In a transfer switch a cam moves two contact carriers through two flat links, one in front of the other. This is the front link, which reaches the farther carrier. It slides 10.5 mm toward −x to close it. Its push peaks as the carrier's 4 blades, each sprung with 31 N, climb onto the fixed contacts on their 20° bevels: with a friction of 0.25, or 14°, that takes 4 × 31 × tan(20° + 14°) = 84 N. Sliding on then takes 4 × 31 × 0.25 = 31 N.

On the sliding axis, with x from the shaft:
- x 28.5: its follower pin, whose tail is 4.5 mm in diameter and ends in a cone 5.7 mm wide and 0.6 deep at the rear face.
- x 0: the shaft, 11 mm in diameter, passes through.
- x −18: the other link's 6 mm follower passes through, and travels to −28.5.
- x −90: the nearer carrier's peg, 10 × 4 mm, passes through and also travels 10.5 mm toward −x.
- x −145: the driven carrier's peg, 10 × 4 mm.

Only one carrier moves at a time. Between the other link and the cam there is 2.3 mm. Fences stand at ±10.8 mm; the ends are free from x −175 to 42. Yearly need: 5,000.

With 2.3 mm between its neighbours, the link can only be a flat strip. I stamp it from 2 mm DC01 steel, 190 × 19 mm, and zinc it.

One slot, 11.2 mm wide, runs from x −34.4 to 16.4. It passes the shaft and the other link's follower in all their positions, and its flanks guide the link on the shaft when the cam pushes sideways. Beside it 3.9 mm of steel remains on each side.

A second slot, 4.2 × 31.8 mm, clears the nearer carrier's peg whichever carrier moves. The driven peg sits in a slot only 0.15 mm larger, so little of the stroke is lost.

Closing puts the strip in compression over 173 mm. Even if it were as weak as at the shaft's slot throughout, it would buckle only at π² × 210,000 × 5.2 / 173² = 360 N, against 84 N at the peak.

The follower's hole is countersunk at the rear, so that its staked end lies flush beside the other link.

CAD program (CadQuery, mm):

```python
"""Long link."""

import cadquery as cq

SEAM_X = -1
BLOCK_WIDTH = 55
BLOCK_X = (SEAM_X - 1.5 * BLOCK_WIDTH, SEAM_X - 0.5 * BLOCK_WIDTH)
STROKE, OPEN_X = 10.5, 6.5  # an open bridge lies as far right of its pole's middle as the fixed contacts lie left
CARRIER_PEG = (10, 4)
SHAFT_X = 68
SHAFT_DIA = 11
LINK_THICK = 2
LINK_WIDTH = 19
CAM_INNER = 18
CAM_OUTER = CAM_INNER + STROKE
FOLLOWER_TAIL = 4.5
FOLLOWER_FLARE = 0.6


def around(middle, size):
    return middle - size / 2, middle + size / 2


PEG_X = [x + OPEN_X - SHAFT_X for x in BLOCK_X]

peg = PEG_X[0]
pin = CAM_OUTER
end = CAM_OUTER + 7.5
slots = [(-CAM_OUTER, STROKE, SHAFT_DIA), (*around(PEG_X[1], 2 * STROKE + CARRIER_PEG[0] - CARRIER_PEG[1]), CARRIER_PEG[1])]

strip = (
    cq.Workplane("XY", origin=(peg - 9, 0, 0))
    .box(end - (peg - 9), LINK_WIDTH, LINK_THICK, centered=(False, True, False))
    .edges("|Z")
    .fillet(4)
)

# A follower pin's tail, spread into a countersink
strip = (
    strip.faces("<Z")
    .workplane(origin=(pin, 0, 0))
    .cskHole(FOLLOWER_TAIL, FOLLOWER_TAIL + 2 * FOLLOWER_FLARE, 90)
)

strip = strip.cut(
    cq.Workplane("XY", origin=(peg, 0, 0))
    .slot2D(*[size + 0.15 for size in CARRIER_PEG])
    .extrude(LINK_THICK)
)
for left, right, width in slots:
    strip = strip.cut(
        cq.Workplane("XY", origin=((left + right) / 2, 0, 0))
        .slot2D(right - left + 0.6 + width + 0.2, width + 0.2)
        .extrude(LINK_THICK)
    )

result = strip
```
